Behind the motor of a robot joint sits a brake, and behind that two encoder rings that must be read across a gap of 0.4 mm. Design the part that holds both read heads and the tail of the central cable tube. Distances run backward from the motor case's rear face. The case has a 79.96 mm pilot, reaching 3 mm forward. The brake is 76 mm across and ends at 16 mm. Three M3 spacers on a 64 mm circle, at 60, 180 and 300°, end at 22 mm. A circuit board begins at 32 mm. The tube's bearing is 20 x 27 x 4. The rings are 44 mm across, one on each side of your part, from 17 to 21 mm and from 27 to 30.5 mm. The heads, 8 x 18 mm, face them at 120°, with 2 mm dowels 14 mm and M2 screws 6 mm apart on their long middle line. Plugs 7 mm across must pass at 82 and 210° on the same 64 mm circle. Cable plugs are tied round the outside of your part, so keep it within 84 mm across. Loads are slight. 180 a year.

A flat plate on the three spacers would sit wherever their screws let it, and a 0.4 mm gap does not allow that. So I give the plate a skirt that reaches forward over the brake and fits the motor case's pilot for 2.5 mm. Skirt bore and bearing seat are turned in one chucking, and rings and heads then share the motor's axis.

The skirt is 80 mm inside and 83.85 mm outside, a wall of just under 2 mm, which leaves the cable plugs their room and clears the brake. The web is 2 mm thick. A small hub behind it gives the 4 mm bearing its full seat and a lip to stop it.

Two 2 mm dowel holes go right through the web, so one pair of dowels sets both heads, front and back. Two 8 mm holes pass the plugs. Loads are slight, so 6061 is ample and turns cleanly at these walls.

The model, in OpenSCAD:

```openscad
// Large tail plate. z points forward, and the motor case's rear face lies at z = -29.

$fn = 192;

CLEAR_2 = 2.4;
CLEAR_3 = 3.4;
LEAD_IN = 0.5;
MILLED_SLIP = 0.15;
SEAT_FIT = 0.008;  // ball bearings: interference of tight rings

case = 84;
case_back = -29;
skirt = 80;
tail_bearing = [20, 27, 4];
brake_h = 16;
stud_circle = 64;
encoder = 44;

SKIRT_SEAT = 3;
FIRST_STANDOFF = 6;
TAIL_T = 2;
STUD_ANGLE = 60;
READER_ANGLE = 120;
READER = [8, 18];
READER_GAP = 0.4;
READER_SCREWS = 6;
READER_PIN = [2, 8];
READER_PINS = 14;
// holes for the plugs of brake and reader
TAIL_WAY = 8;
BRAKE_WAY = 210;
READER_WAY = 82;

brake_back = case_back - brake_h;
tail = brake_back - FIRST_STANDOFF;
tail_hub = tail - tail_bearing[2] - 0.5;

outer = tail_bearing[1];
width = tail_bearing[2];
seat = outer - SEAT_FIT;
mouth = case_back + SKIRT_SEAT - LEAD_IN;
rim = case - MILLED_SLIP;
eps = 0.01;

function polar(radius, angle) = radius * [cos(angle), sin(angle)];

function bolt_circle(diameter, count, start = 0) =
    [for (k = [0 : count - 1]) polar(diameter / 2, start + 360 * k / count)];

function toward(from, to, distance) = from + (to - from) / norm(to - from) * distance;

// A turned piece, from [diameter, z] or [diameter, z, chamfer].
module turned(points) {
    n = len(points);
    spots = [for (p = points) [p[0] / 2, p[1]]];
    rotate_extrude()
        polygon([
            for (k = [0 : n - 1])
                each len(points[k]) > 2
                    ? [for (other = [spots[(k + n - 1) % n], spots[(k + 1) % n]])
                        toward(spots[k], other, points[k][2])]
                    : [spots[k]]
        ]);
}

// Holes through the plate's web.
module drilled(spots, diameter) {
    for (spot = spots)
        translate([spot[0], spot[1], tail - TAIL_T - eps])
            cylinder(d = diameter, h = TAIL_T + 2 * eps);
}

module reader_holes(spacing, diameter) {
    x = encoder / 2 + READER_GAP + READER[0] / 2;
    rotate([0, 0, READER_ANGLE])
        drilled([for (side = [-1, 1]) [x, side * spacing / 2]], diameter);
}

difference() {
    turned([
        [seat, tail, 0.4],
        [skirt, tail],
        [skirt, mouth, 0.3],
        [rim, mouth],
        [rim, tail - TAIL_T, LEAD_IN],
        [outer + 5, tail - TAIL_T],
        [outer + 5, tail_hub],
        [outer - 2, tail_hub],
        [outer - 2, tail - width],
        [seat, tail - width]
    ]);
    drilled(bolt_circle(stud_circle, 3, STUD_ANGLE), CLEAR_3);
    reader_holes(READER_SCREWS, CLEAR_2);
    reader_holes(READER_PINS, READER_PIN[0]);
    drilled([for (angle = [BRAKE_WAY, READER_WAY]) polar(stud_circle / 2, angle)], TAIL_WAY);
}
```
